Design the middle housing of a servo motor: it grips the stator, takes its heat and joins the two end housings, 100 mm apart. From the front face, the steel stator pack (168.22 to 168.34 across, 80 long) starts at 13 and is clocked by two 4 mm pins at radius 80.5, at 45° and 225°; the resin in front of it is recessed there. Spigots 6 long enter both ends, 165.93 across in front and 168.93 behind. Four M8 screws enter each end at (46.5, 79) and its quarter turns, two M6 enter the rear at (80.5, 48) and opposite, and a 6 mm dowel sits in each end at (-48, 80.5). M12 washers, 24 across, lie on a 200 mm circle at 45° and must stay reachable. The stator's 64 N m must hold at 100 °C. Room is 200 mm square, but on the +y side the power connector's pedestal overhangs the rear 18 mm, 88.6 mm from the axis; 6,000 a year.

Walls, grooves and screw holes can run straight through, so I extrude it in 6063-T6 and saw it to length. The screw holes come in the profile at tapping size, 6.8 and 5 mm, and need only tapping.

The washers reach in to 88 mm from the axis, so the body is a 175 mm round with lobes on a 176 mm square, open at the corners. Grooves between the lobes save metal and add cooling surface.

The bore is 168 H7. At 100 °C the slackest stator keeps about 0.03 mm of its interference. Cold, the tightest stretches the ring to 0.34 / 168 × 70,000 = 142 MPa on average. The pull is the same all round, so the 3.5 mm walls at the corners, in a ring that acts like one about 5 mm thick, would see up to 142 × 5 / 3.5 = 203 MPa, over the 170 MPa yield that 6063-T6 guarantees. They may stretch for good there, which caps the pull at 170 × 3.5 = 595 N per mm of length. That still keeps 595 / (5 × 70,000) × 168 = 0.29 mm of interference, and about 0.13 mm at 100 °C, so the grip holds.

The profile's 164 mm hollow has two inner ribs. Boring from behind leaves a shoulder with two lugs, 13 mm from the front, where the stator stops and its pins sit. The shrunk-in core widens the ends, so the 166 and 169 mm seats are cut last.

The part in CadQuery (millimetres):

```python
"""Frame. The stator widens it, so its two end seats keep stock until the stator is shrunk in, and are then cut true to its bore"""

from math import cos, hypot, radians, sin, tan
import cadquery as cq

SQUARE = 176
LOBE, WAIST_D = 56, 175  # the corners are open from here outward, for the mounting bolts
LOBE_R = 2
FRAME_ROOT_R = 1
FLANGE_L = 20
FRAME_L = 100
FRAME_AT = -FLANGE_L
BORE = 168
FRONT_BORE = 166
REAR_BORE = 169
SPIGOT_L = 6
CHAMFER, LEAD_IN = 0.5, 1.2
PITCH = {3: 0.5, 4: 0.7, 5: 0.8, 6: 1, 8: 1.25}
DRILL_POINT = 118


def turned_by(point, angle):
    x, y = point
    return (x * cos(radians(angle)) - y * sin(radians(angle)), x * sin(radians(angle)) + y * cos(radians(angle)))


def pattern(point, count):
    return [turned_by(point, 360 * k / count) for k in range(count)]


def on_circle(radius, count, start=0):
    return pattern(turned_by((radius, 0), start), count)


TIE = (46.5, 79)  # M8, in every second lobe
TIE_POINTS = pattern(TIE, 4)
TIE_THREAD = 18
SPARE = (80.5, 48)  # the other four lobes
SPARE_POINTS = pattern(SPARE, 4)
BRACKET_SCREW_POINTS = pattern(SPARE, 2)  # M6
BRACKET_THREAD = 15
FRAME_DOWEL = SPARE_POINTS[1]
DOWEL_D = 6
DOWEL_IN = 7.5
DOWEL_PRESS = 0.02
DOWEL_SEAT = DOWEL_D - DOWEL_PRESS
FRAME_CORE_D = 164  # as extruded
TOP_GROOVES = [(9, 16), (18, 24), (26, 32), (34, 40)]
SIDE_GROOVE = (31, 40)
RIB_R = 0.6
STATOR_PIN_AT, STATOR_PIN_D, STATOR_LUG_D, FRAME_SEAT_L = 80.5, 4, 8, 6.5  # the stator stops on two lugs, whose pins clock it as it goes in
STATOR_PINS = on_circle(STATOR_PIN_AT, 2, 45)
CORE_AT = -33


def spin(outline):
    """Revolves an outline of diameters and heights."""
    return (
        cq.Workplane("XZ")
        .polyline([(d / 2, z) for d, z in outline])
        .close()
        .revolve(360, (0, 0, 0), (0, 1, 0))
    )


def bore(outline):
    return spin([*outline, (0, outline[-1][1]), (0, outline[0][1])])


def mouth(d, face, way, length=LEAD_IN):
    """The lead-in of a bore that opens toward way."""
    return [(d + 2 * CHAMFER, face), (d, face - way * length)]


def tap_drill(d):
    return round(d - PITCH[d] + 0.001, 1)


def point_length(d):
    return d / 2 / tan(radians(DRILL_POINT / 2))


def drilled(d, depth):
    return spin([(0, 1), (d, 1), (d, -depth), (0, -depth - point_length(d))])


def rods(points, d, z, length):
    """Round cutters at points of the plane at z."""
    return cq.Workplane("XY", origin=(0, 0, z)).pushPoints(points).circle(d / 2).extrude(length)


def from_axis(edge):
    return hypot(edge.Center().x, edge.Center().y)


def body(root_radius):
    """The round body with its eight lobes."""
    return (
        cq.Workplane("XY").circle(WAIST_D / 2).extrude(-FRAME_L)
        .union(cq.Workplane("XY").rect(SQUARE, 2 * LOBE).extrude(-FRAME_L))
        .union(cq.Workplane("XY").rect(2 * LOBE, SQUARE).extrude(-FRAME_L))
        .edges("|Z").filter(lambda e: from_axis(e) > SQUARE / 2).fillet(LOBE_R)
        .edges("|Z").filter(lambda e: from_axis(e) < SQUARE / 2).fillet(root_radius)
    )


STATOR_STOP = CORE_AT - FRAME_AT
FRAME_BORE = [(BORE, -FRAME_L), (BORE, STATOR_STOP)]
FRAME_FRONT_SEAT = [*mouth(FRONT_BORE, 0, 1), (FRONT_BORE, -FRAME_SEAT_L)]
FRAME_REAR_SEAT = [*mouth(REAR_BORE, -FRAME_L, -1), (REAR_BORE, SPIGOT_L - FRAME_L), (BORE, FRAME_SEAT_L - FRAME_L)]
STATOR_PIN_SEAT = STATOR_PIN_D - DOWEL_PRESS


def frame_extrusion():
    """The extrusion, with a screw port in each lobe and two ribs inside for the stator's lugs; the underside repeats the top."""
    grooves = (
        cq.Workplane("XY")
        .rarray(1, sum(SIDE_GROOVE), 1, 2)
        .rect(SQUARE + 2, SIDE_GROOVE[1] - SIDE_GROOVE[0])
        .extrude(-FRAME_L)
    )
    for start, end in TOP_GROOVES:
        grooves = grooves.union(
            cq.Workplane("XY").rarray(start + end, 1, 2, 1).rect(end - start, SQUARE + 2).extrude(-FRAME_L)
        )
    grooves = grooves.cut(cq.Workplane("XY").circle(SQUARE / 2).extrude(-FRAME_L))

    hollow = (
        cq.Workplane("XY").circle(FRAME_CORE_D / 2).extrude(-FRAME_L)
        .cut(rods(STATOR_PINS, STATOR_LUG_D, 0, -FRAME_L))
        .edges("|Z")
        .filter(lambda e: e.Center().x * e.Center().y > 1 and from_axis(e) > STATOR_PIN_AT)
        .fillet(RIB_R)
    )

    return (
        body(FRAME_ROOT_R)
        .cut(grooves)
        .edges("|Z")
        .filter(lambda e: TOP_GROOVES[0][0] + 1 < min(abs(e.Center().x), abs(e.Center().y)) < TIE[0])
        .fillet(RIB_R)
        .cut(hollow)
        .cut(rods(TIE_POINTS, tap_drill(8), 0, -FRAME_L))
        .cut(rods(SPARE_POINTS, tap_drill(6), 0, -FRAME_L))
    )


frame = frame_extrusion()
for outline in (FRAME_BORE, FRAME_FRONT_SEAT, FRAME_REAR_SEAT):
    frame = frame.cut(bore(outline))

dowel_hole = drilled(DOWEL_SEAT, DOWEL_IN + 1).translate((*FRAME_DOWEL, 0))
frame = (
    frame
    .cut(rods(STATOR_PINS, STATOR_PIN_SEAT, 0, STATOR_STOP))
    .cut(rods(TIE_POINTS, 8, 0, -TIE_THREAD))
    .cut(rods(TIE_POINTS, 8, -FRAME_L, TIE_THREAD))
    .cut(rods(BRACKET_SCREW_POINTS, 6, -FRAME_L, BRACKET_THREAD))
    .cut(dowel_hole)
    .cut(dowel_hole.mirror("XY", (0, 0, -FRAME_L / 2)))
)

result = frame
```
